A robot carries a lattice block of 0.36 kg in front of its leg, held by a key near the block's top. The block's weight swings its lower part toward the leg. Something on the foot must prop it there.

Positions from the leg's axis, x forward, heights above the sole:

- The block's rear face is at x = 72. Its centre of mass lies 65 mm further forward, and the key is at 114 mm height.
- The face is open lattice with 65 mm cells, so contact must be wide.
- Mounting: a flat deck at 44.9 mm height, 1.9 mm thick, M3 clearance holes at (30, ±48), reached from both sides until the deck goes on the foot. The hook sliders run 3.5 mm under the deck, so low button heads (1.65 mm) go below and the 4 mm lock nuts on top.
- Keep clear of a drum of 37.5 mm radius on the axis, and of end walls from y = ±55 outward.
- The deck's edge is at x = 38.

Ten a year, indoors, and light, as the robot lifts it at every step.

The block's moment is 0.36 x 9.81 x 0.065 = 0.23 N m. The prop stands about 67 mm below the key, so it feels only 3.4 N. Strength does not decide the shape; reach and clearance do.

A flat U does it. Its two feet lie on the deck around the screws, their outer edges at y = ±52, 3 mm from the end walls. The arms slant inward past the deck's edge to a cross bar whose front is at x = 72, level with the block's face. The bar is about 80 mm wide, more than one 65 mm cell, so it always meets struts.

The section is 8 x 5 mm. With 3.4 N in the middle the bar bends at about 1.3 MPa, which leaves plenty for knocks in landing. PA12 by powder printing gives some flex and needs no tool for ten pieces. Corners are rounded to 3 mm.

The part in FreeCAD (millimetres):

```python
"""Block rest. x and y are from the leg's axis; z = 0 is the deck's top, 44.9 above the sole."""

import FreeCAD as App
import Part
from FreeCAD import Vector

CELL = 76
HALF = CELL / 2
M3_CLEAR = 3.4
REST_Y, REST_BOLT_X, REST_W, REST_T = 48, 30, 8, 5
CARRIER_H = 34

reach, outer, inner = HALF + CARRIER_H, REST_Y + REST_W / 2, REST_Y - REST_W / 2
arm = [(reach, inner - 4), (HALF + 2, outer), (REST_BOLT_X - 5, outer), (REST_BOLT_X - 5, inner), (HALF + 1, inner), (reach - REST_W, inner - 9)]
outline = [Vector(x, y, 0) for x, y in arm + [(x, -y) for x, y in arm[::-1]]]
rest = Part.Face(Part.makePolygon(outline + outline[:1])).extrude(Vector(0, 0, REST_T))

# the upright edges are the only ones centred at half the thickness
corners = [e for e in rest.Edges if abs(e.CenterOfMass.z - REST_T / 2) < 1e-6]
rest = rest.makeFillet(3, corners)

for y in (REST_Y, -REST_Y):
    rest = rest.cut(Part.makeCylinder(M3_CLEAR / 2, REST_T + 2, Vector(REST_BOLT_X, y, -1)))

result = rest
Part.show(result)
```
